- Pivot shaft on which a robot's wrist hangs. The wrist's two ears straddle the forearm's tip. 300 a year.
- Distances run from the near ear's outer face, inwards:
  - 0 to 27 mm: near ear, bore 28 mm, with four M5 threads on a 58 mm circle in its outer face
  - 29 to 35 mm: lip seal for a 28 mm shaft
  - 35.1 to 72.9 mm: two tapered roller bearings of 20 mm bore, wide faces outwards
  - 72.9 to 95.9 mm: loose sleeve, bore 20 mm, which carries the far ear
  - from 95.9 mm: self-locking nut M20 x 1, 8.4 mm high, which sets the bearings
  - 106 mm: inside of the far cover
- The near ear's bore must be closed against dust.
- Load: up to 2.5 kN from the far ear, at 87 mm.

One shaft through both bearings lets a single nut set them. It is held at the near ear only, so the distance between the ears need not be exact.

The shaft has a 28 mm body for ear and seal, then a shoulder at 35.1 mm that the first bearing bears on, then a 20 mm seat to the end, with 12 mm of thread. It ends at 105.5 mm, just short of the cover. The far ear's 2.5 kN acts 22 mm beyond the second bearing's middle: 55 N m, or 70 MPa in the 20 mm section.

A flange of 76 x 8 mm, in one piece with the shaft, closes the ear and takes four sunk M5 screws. Turning it from bar wastes metal but saves a joint. The steel is 42CrMo4, tempered to 32 HRC after turning, and both diameters are then ground for the bearings, the seal and the ear.

The part in OpenSCAD (millimetres):

```openscad
// Wrist shaft.

$fn = 180;
eps = 0.01;

SLIP = 0.02;  // comes off a shaft or spigot that slides into an H7 bore

// bore, outside diameter, width
WRIST_BEARING = [20, 42, 15];
WRIST_SEAL = [28, 42, 6];
WRIST_CLIP_THICK = 1.75;  // DIN 472; two 32004 in one bore, a circlip between their cups
CUP_RING_T = 3;
WRIST_CONE = WRIST_CLIP_THICK / 2 + CUP_RING_T + WRIST_BEARING[2];
EAR_FACE = 54;
CAP_D = 76;
CAP_T = 8;
CAP_PCD = 58;
WRIST_SHAFT_END = 51.5;

CAP_HOLES = 4;
CAP_HOLE_D = 5.5;        // M5 clearance
CAP_SINK = [9.5, 5.2];   // counterbore's diameter and depth

// Places children on a bolt circle; the first lies on X.
module circle_of(count, pcd) {
    for (k = [0 : count - 1])
        rotate([0, 0, 360 * k / count])
            translate([pcd / 2, 0, 0])
                children();
}

// From the threaded end (M20 x 1) to the cap, whose underside is z = 0.
module wrist_shaft_profile() {
    seat = (WRIST_BEARING[0] - SLIP) / 2;
    body = (WRIST_SEAL[0] - SLIP) / 2;
    shoulder = WRIST_CONE - EAR_FACE;
    end = -WRIST_SHAFT_END - EAR_FACE;

    polygon([
        [0, end], [seat - 1, end], [seat, end + 1],
        [seat, shoulder], [body - 0.8, shoulder], [body, shoulder + 0.8], [body, 0],
        [CAP_D / 2, 0], [CAP_D / 2, CAP_T - 0.8], [CAP_D / 2 - 0.8, CAP_T], [0, CAP_T]
    ]);
}

// Counterbored screw hole, from the top of the cap down.
module cap_hole() {
    translate([0, 0, -eps])
        cylinder(d = CAP_HOLE_D, h = CAP_T + 2 * eps);
    translate([0, 0, CAP_T - CAP_SINK[1]])
        cylinder(d = CAP_SINK[0], h = CAP_SINK[1] + eps);
}

difference() {
    rotate_extrude() wrist_shaft_profile();
    circle_of(CAP_HOLES, CAP_PCD) cap_hole();
}
```
